- Joins two pistons of a tandem air cylinder and passes through the wall between them.
- The wall has a 25 mm bore in hard-anodised aluminium, with a 2.5 mm rubber ring that seals 6 bar. Travel is 15.5 mm, greased.
- Rear piston: a 25 mm pilot, 2 deep; its floor is the datum.
- Front piston: its rear face lies 27.5 mm ahead of that, with a 15 mm seat, 1.7 deep, that has a 0.3 mm chamfer at its mouth and narrows to a 10.5 mm hole.
- An M10 screw runs through all three and clamps them with about 24,500 N. Air must not creep along it at the rear end; a 10 × 2 mm O-ring is available.
- The wall's bore may lie slightly off the line of the stack.
- Make 400 a year.

The part is a rod for a seal and a strut under a screw. I turn it from C45, induction harden the skin to 55 HRC and grind it to Ra 0.2, so that the ring lasts.

The diameter is 24.96 mm. The play in the 25 mm bore takes up the small offset between wall and stack. Both ends taper over 1.2 mm at 20°, and the ring slides on without being cut.

A 14.96 mm nose, 1.5 long with a 1.5 mm cone, centres the front piston. At the rear a 15 mm seat, 1.6 deep, squeezes the 2 mm O-ring round the screw by a fifth. The smallest clamped face is the ring round the nose, about 265 mm². The screw puts 24,500 / 265 = 92 N/mm² on it, which an aluminium piston of high strength also bears.

CAD program (FreeCAD, mm):

```python
"""Spacer."""

from math import radians, tan
import FreeCAD as App
import Part
from FreeCAD import Vector

SEAL_LEAD, SEAL_LEAD_ANGLE = 1.2, 20  # ramp over which a ring slides home
BOOSTER_H = 35
SPACER_D = 24.96
PISTON_T = 10.5
PISTON_PILOT_DEPTH = 2
REAR_DISH_DEPTH = 4  # recess in front of the rear piston's pilot; sets the spacer's length
PISTON_HUB_H = 3
PISTON_HOLE_D = 10.5
REAR_SEAT_Z = PISTON_T - REAR_DISH_DEPTH - PISTON_PILOT_DEPTH
SPACER_L = BOOSTER_H - REAR_SEAT_Z - PISTON_HUB_H
NOSE_D = 14.96
NOSE_L = 1.5
NOSE_CONE = 1.5
CENTRE_SEAT_D = 15
CENTRE_SEAT_DEPTH = 1.6
SEAL_RAMP = SEAL_LEAD * tan(radians(SEAL_LEAD_ANGLE))


def half_section(points):
    """A turned outline, as (radius, z)."""
    outline = [Vector(r, 0, z) for r, z in points]
    return Part.Face(Part.makePolygon(outline + outline[:1]))


rod, nose = SPACER_D / 2, NOSE_D / 2
spacer = half_section([
    (0, 0), (rod - SEAL_RAMP, 0), (rod, SEAL_LEAD), (rod, SPACER_L - SEAL_LEAD), (rod - SEAL_RAMP, SPACER_L), (nose, SPACER_L),
    (nose, SPACER_L + NOSE_L), (nose - NOSE_CONE, SPACER_L + NOSE_L + NOSE_CONE), (0, SPACER_L + NOSE_L + NOSE_CONE),
]).revolve(Vector(0, 0, 0), Vector(0, 0, 1), 360)
spacer = spacer.cut(Part.makeCylinder(CENTRE_SEAT_D / 2, CENTRE_SEAT_DEPTH))
spacer = spacer.cut(Part.makeCylinder(PISTON_HOLE_D / 2, SPACER_L + NOSE_L + NOSE_CONE))

result = spacer.removeSplitter()
Part.show(result)
```
